At the upper end of a cart's folding backrest, the controls and power switching need a housing between two uprights. The uprights are 40 mm deep, and their inner faces are 296 mm apart. Loads lean on one side of them and a handle slides over the other, so nothing may stand out of that depth. The housing takes a 16 mm stop button that reaches 32 mm inward and four 10 mm mode buttons that reach 20 mm, all worked from above. It also takes a fuse holder of 56 × 22 × 20 mm, and a contactor of 40 × 52 × 30 mm that hangs from a removable cover 1.5 mm thick. The handle runs in sleeves fixed on the uprights, which overhang the housing by 10 mm at each upright, so the cover is only 274 mm long. Cables come in through a 20 mm hole with a grommet in each upright's inner face, 52 mm below its upper end. It should help to keep the uprights parallel under 500 N at the handle. Rain falls on it; 600 a year.

The uprights already stand where end walls would be, so the box is a single folded channel welded between them. It thereby becomes a cross member as well.

I use 2 mm mild steel, laser-cut and folded four times. The holes for the mode buttons and the rivet nuts begin only 2 mm from the folds' curves, where 4 mm is usual, so they are cut as 3 mm pilots and drilled to size after folding. The channel is 99 mm long in the uprights' direction and 38.5 mm deep; the 1.5 mm cover brings it to the uprights' 40 mm.

The upper end wall carries the buttons, so they face up when the backrest is raised. Both long edges are folded inward as lips, which stiffen the opening and take five M4 rivet nuts for the cover. The lips leave 63 mm between them, enough for the 56 mm fuse holder and the 40 mm contactor to go in. Two flush-head M4x12 clinch studs, pressed into 4.0 mm holes in the floor, point inward and hold the fuse holder. The heads of plain M4 screws would stand 2.2 mm out on the loads' side, where nothing may. The cover's screw heads stand out as far on the other side, but clear of the handle and its sleeves. Rain has the cover's joint, the buttons and the screw holes to get past, but the cover also stops 11 mm short of each upright. The handle's sleeves roof these ends with a gap 1.5 mm high, and water runs in there when the backrest is raised. Without drains it would stand up to 16 mm deep on the lower end wall before it ran out over the lip, only 3 mm below the fuse holder. When the backrest is folded, rain gets in there too, and would stand on the floor round the fuse holder. So the lower end wall has two drain slots of 2 × 12 mm, one near each upright, close to the lip, toward which the wall slopes when raised. The floor has two more beside the upper end wall, where it lies lowest when folded. When the backrest is raised, these let in a little rain, but it runs down beside the uprights to the lower slots, 56 mm clear of the fuse holder. Slots of 2 mm keep tools and wires out, but surface tension can hold a few millimetres of water over them: far below the fuse holder when raised, round its foot when folded.

The part in build123d (millimetres):

```python
"""Top box. Origin on the backrest's hinge, midway between the uprights: x runs up them, y across, z from the loads' side to the handle's."""

from functools import cache
from build123d import *

SIDES = (-1, 1)  # near, far; widths named *_y are measured from the middle of the cart
nut_hole_d = 6
upright, upright_y, upright_z, upright_x = (20, 40, 2), 158, 6, (-6.5, 672)
upright_in, upright_top = upright_y - upright[0] / 2, upright_z + upright[1] / 2
upright_bottom = upright_top - upright[1]
top_box_x = (573, upright_x[1])
top_box_t = 2
top_box_lip = 17
lid_t = 1.5
lid_screws = [(582, y) for y in (-128, 0, 128)]
lid_tail_screws = [(663, y) for y in (-128, 128)]
stop_button_y, mode_hole_d, mode_buttons = 98, 10.2, [(y, upright_z + z) for y in (15, 45) for z in (-8, 8)]
fuse_at = (622, 70)
fuse_screw_x = 22
stud_hole_d = 4  # for flush-head clinch studs M4, which hold the fuse holder
drain_slot = (12, 2)  # length, width
drain_x, drain_y, drain_z = 658, 138, 10.5  # the slots end 4 short of the folds' curves
TOP = (Align.CENTER, Align.CENTER, Align.MAX)
X = Vector(1, 0, 0)
Z = Vector(0, 0, 1)


def holes(d, points, into=-Z, depth=None, sink=None):
    """Holes from the given points of a face, right through unless a depth is given."""
    with Locations(*[Plane(origin=p, z_dir=-into) for p in points]):
        if sink:
            CounterSinkHole(d / 2, sink / 2, depth, counter_sink_angle=90)
        else:
            Cylinder(d / 2, depth or 2000, align=TOP if depth else Align.CENTER, mode=Mode.SUBTRACT)


def outline(*corners):
    """A face through corners (x, y), or (x, y, radius) where it is rounded."""
    face = Face(Wire.make_polygon([c[:2] for c in corners]))
    face = face if face.normal_at().Z > 0 else -face
    for x, y, r in (c for c in corners if len(c) > 2):
        face = face.fillet_2d(r, [face.vertices().sort_by_distance((x, y, 0))[0]])
    return face


def folded(t, r, *points):
    """The section of sheet t thick whose middle runs through points, bent at an inside radius r."""
    flanks = []
    for side in SIDES:
        ways = [(Vector(b) - Vector(a)).normalized() for a, b in zip(points, points[1:])]
        flank = [tuple(Vector(points[0]) + Z.cross(ways[0]) * side * t / 2)[:2]]
        for p, a, b in zip(points[1:], ways, ways[1:]):
            corner = Vector(p) + Z.cross(a + b) / (1 + a.dot(b)) * side * t / 2
            flank.append((corner.X, corner.Y, r if a.cross(b).Z * side > 0 else r + t))
        flanks.append([*flank, tuple(Vector(points[-1]) + Z.cross(ways[-1]) * side * t / 2)[:2]])
    return outline(*flanks[0], *reversed(flanks[1]))


@cache
def make_top_box():
    t = top_box_t
    x0, x1, floor, top = top_box_x[0] + t / 2, top_box_x[1] - t / 2, upright_bottom + t / 2, upright_top - lid_t - t / 2
    with BuildPart() as part:
        extrude(Plane.XZ * folded(t, t, (x0 + top_box_lip, top), (x0, top), (x0, floor), (x1, floor), (x1, top), (x1 - top_box_lip, top)), upright_in, both=True)
        holes(nut_hole_d, [(*p, top + t / 2) for p in lid_screws + lid_tail_screws], -Z, t)
        holes(stud_hole_d, [(fuse_at[0] + s * fuse_screw_x, fuse_at[1], upright_bottom) for s in SIDES], Z, t)
        holes(16.2, [(top_box_x[1], stop_button_y, upright_z - 1)], -X, t)
        holes(mode_hole_d, [(top_box_x[1], y, z - 1) for y, z in mode_buttons], -X, t)
        with BuildSketch(Plane.YZ.offset(top_box_x[0])):  # drains in the lower end wall, for the raised backrest
            with Locations(*[(s * drain_y, drain_z) for s in SIDES]):
                SlotOverall(*drain_slot, rotation=90)
        extrude(amount=t, mode=Mode.SUBTRACT)
        with BuildSketch(Plane.XY.offset(upright_bottom)):  # drains in the floor, for the folded one
            with Locations(*[(drain_x, s * drain_y) for s in SIDES]):
                SlotOverall(*drain_slot)
        extrude(amount=t, mode=Mode.SUBTRACT)
    return part.part


result = make_top_box()
```
